Inside a robot's outer arm, this support carries one side of a plate full of connectors and holds an Ø8 cable. Heights count from the robot's foot, x from the elbow axis, y to the left. It stands on a shelf at 243 with M4 threads at x = −6 and 21, y = −43. The connector plate's underside is at 382, with a hole for an M4 screw from above at x = 28.5, y = −22.5. A motor fills the middle out to y = −30, up to height 297. The cable passes x = 15, y = −27 at height 328, 30° off vertical, and needs tying there. Pushing in a plug may load the top with 50 N. The mirrored support opposite also carries a circuit board on four Ø4.2 standoffs, 32 × 58 mm apart, centred at x = 7, height 286; one blank for both is welcome. 1,500 a year.

Shelf and plate lie 139 mm apart with a motor close by, so a thin upright web suits. I laser-cut it from 2 mm S235 and bend it twice: a foot outward onto the shelf, a tab inward under the plate. The web's inner face is at y = −31.5, 1.5 mm off the motor.

The tab is 15 mm wide. If one plug's 50 N all lands on its screw, 10 mm from the web's middle, the narrow top of the web sees 50 × 10 / 10 = 50 MPa. A clinch nut in a Ø5.4 hole gives the M4 screw a thread that 2 mm sheet can't.

Two Ø5 holes, 10 mm apart, take a cable tie. I set them on a line 30° from horizontal, so that the tie closes square round the leaning cable. The four standoff holes stay empty on this side; they let one flat blank be bent either way.

The model, in CadQuery:

```python
"""Right harness bracket."""

import math
import cadquery as cq

CLEAR = {3: 3.4, 4: 4.5, 5: 5.5, 6: 6.6, 8: 9}
PLATE_T, SHEET_T = 4, 2


def polar(r, degrees, x=0):
    return (x + r * math.cos(math.radians(degrees)), r * math.sin(math.radians(degrees)))


OUTER_L = 175
BOARD_HOLES = [(16, 29), (16, -29), (-16, 29), (-16, -29)]
FRAME_R = 60
SHELF_Z = 243
BRACKET_TAPS = [(-6, 43), (21, 43)]
COVER_TOP = 391
COVER_WALL = 2.5
SLANT = 30
PORT_Z = COVER_TOP - 2 * COVER_WALL
PORT_HOLES = [(28.5, 22.5)]
WEB_Y, FOOT_Y, FOOT_X, TOP_Y, TOP_X, WEB_KNEE, WEB_SHOULDER, BEND_R, CLINCH_D = 31.5, 48, (-15, 29), 15, (21, 36), 335, 350, 2, 5.4
TIE_AT = (15, 328)
TIE_D = 5
TIE_HOLES = [(x, TIE_AT[1] + z) for x, z in (polar(step, SLANT, TIE_AT[0]) for step in (-TIE_D, TIE_D))]
BOARD_AT = (7, 286)
STANDOFF_D = 4.2
STANDOFF_HOLES = [(BOARD_AT[0] + x, BOARD_AT[1] + y) for x, y in BOARD_HOLES]

BRACKET_TOP = PORT_Z - PLATE_T
BRACKET_WEB = [(FOOT_X[0], SHELF_Z), (FOOT_X[1], SHELF_Z), (FOOT_X[1], WEB_KNEE), (TOP_X[1], WEB_SHOULDER), (TOP_X[1], BRACKET_TOP), (TOP_X[0], BRACKET_TOP), (TOP_X[0], BRACKET_TOP - 12), (FOOT_X[0], WEB_SHOULDER)]

web_out = WEB_Y + SHEET_T
section = [
    (WEB_Y, SHELF_Z),
    (FOOT_Y, SHELF_Z),
    (FOOT_Y, SHELF_Z + SHEET_T),
    (web_out, SHELF_Z + SHEET_T),
    (web_out, BRACKET_TOP),
    (TOP_Y, BRACKET_TOP),
    (TOP_Y, BRACKET_TOP - SHEET_T),
    (WEB_Y, BRACKET_TOP - SHEET_T),
]
part = cq.Workplane("YZ").polyline(section).close().extrude(OUTER_L, both=True)

# Bends: outside corners, then inside corners
for corners, radius in (
    (((WEB_Y, SHELF_Z), (web_out, BRACKET_TOP)), BEND_R + SHEET_T),
    (((web_out, SHELF_Z + SHEET_T), (WEB_Y, BRACKET_TOP - SHEET_T)), BEND_R),
):
    part = (
        part.edges("|X")
        .filter(lambda e: (round(e.Center().y, 3), round(e.Center().z, 3)) in corners)
        .fillet(radius)
    )

part = part.intersect(cq.Workplane("XZ").polyline(BRACKET_WEB).close().extrude(FRAME_R, both=True))

# Web holes
for places, d in ((TIE_HOLES, TIE_D), (STANDOFF_HOLES, STANDOFF_D)):
    part = part.cut(cq.Workplane("XZ").pushPoints(places).circle(d / 2).extrude(FRAME_R, both=True))

# Foot and top holes
part = part.cut(
    cq.Workplane("XY", origin=(0, 0, SHELF_Z)).pushPoints(BRACKET_TAPS).circle(CLEAR[4] / 2).extrude(SHEET_T)
)
part = part.cut(
    cq.Workplane("XY", origin=(0, 0, BRACKET_TOP)).pushPoints(PORT_HOLES).circle(CLINCH_D / 2).extrude(-SHEET_T)
)

result = part.mirror("XZ")
```
